On a vacuum drone, this is the first length of pipe between the suction unit and its intake. Hornets and pieces of comb fly through it at about 33 m/s.

- At the rear it enters a socket of 32.4 mm bore, 34 mm deep, up to a shoulder with a 30 mm bore. An O-ring in the socket seals on it, 4 mm from the shoulder.
- Two opposite M3 screws in the socket, 24 mm in from its mouth, must stop the pipe from turning or pulling out.
- At the front it butts against an elbow of 30 mm bore, whose end face stands 174 mm from the socket's mouth. A glued sleeve of 32.4 mm bore covers that joint.
- The worst bending moment, at the socket's mouth, is 11 N m, in a hard landing.
- It hangs far forward, so mass matters. Ten a year.

Stock PVC tube of 32 x 1 mm fits the socket with 0.2 mm of play all round and continues the 30 mm bore without a ledge where comb could lodge. It is light, takes adhesive, and only needs sawing to 34 + 174 = 208 mm.

The thin wall is strong enough: 11 N m over 732 mm³ is about 15 MPa.

The rear end gets a slim outside chamfer, 0.5 mm deep over 1.5 mm, so that it slides through the O-ring without cutting it. The front end stays square to butt against the elbow.

One 3.4 mm hole is drilled straight across, 10 mm from the rear end. The tips of the two screws enter it from both sides, stand 0.5 mm into the bore and keep the bent nozzle upright. The O-ring seals between the hole and the tube's end, so a little air can leak in past the screw tips. The gaps there add up to about 4 mm², against 707 mm² of bore, which I accept.

The model, in CadQuery:

```python
"""Level tube. z = 0 is its rear end, 34 mm inside the socket's mouth, and z runs forward."""

import cadquery as cq

M3_CLEAR = 3.4
PIPE = 32
PIPE_WALL = 1
PIPE_BORE = PIPE - 2 * PIPE_WALL
SOCKET_OUT = 18
SOCKET_DEPTH = 34
SOCKET_SCREW_IN = 6
TUBE_PIN_Z, TUBE_CHAMFER = SOCKET_DEPTH - SOCKET_OUT - SOCKET_SCREW_IN, (0.5, 1.5)
LEVEL_RUN = 204
ELBOW_LAND = 30
LEVEL_TUBE_L = SOCKET_DEPTH + LEVEL_RUN - ELBOW_LAND


def suction_tube(length):
    return (
        cq.Workplane("XZ")
        .polyline([
            (PIPE_BORE / 2, 0),
            (PIPE / 2 - TUBE_CHAMFER[0], 0),  # chamfered to enter its O-ring
            (PIPE / 2, TUBE_CHAMFER[1]),
            (PIPE / 2, length),
            (PIPE_BORE / 2, length),
        ])
        .close()
        .revolve(360, (0, 0, 0), (0, 1, 0))
    )


# the tips of the socket's screws pin the nozzle upright
pin_holes = (
    cq.Workplane("XZ", origin=(0, 0, TUBE_PIN_Z))
    .circle(M3_CLEAR / 2)
    .extrude(PIPE, both=True)
)

result = suction_tube(LEVEL_TUBE_L).cut(pin_holes)
```
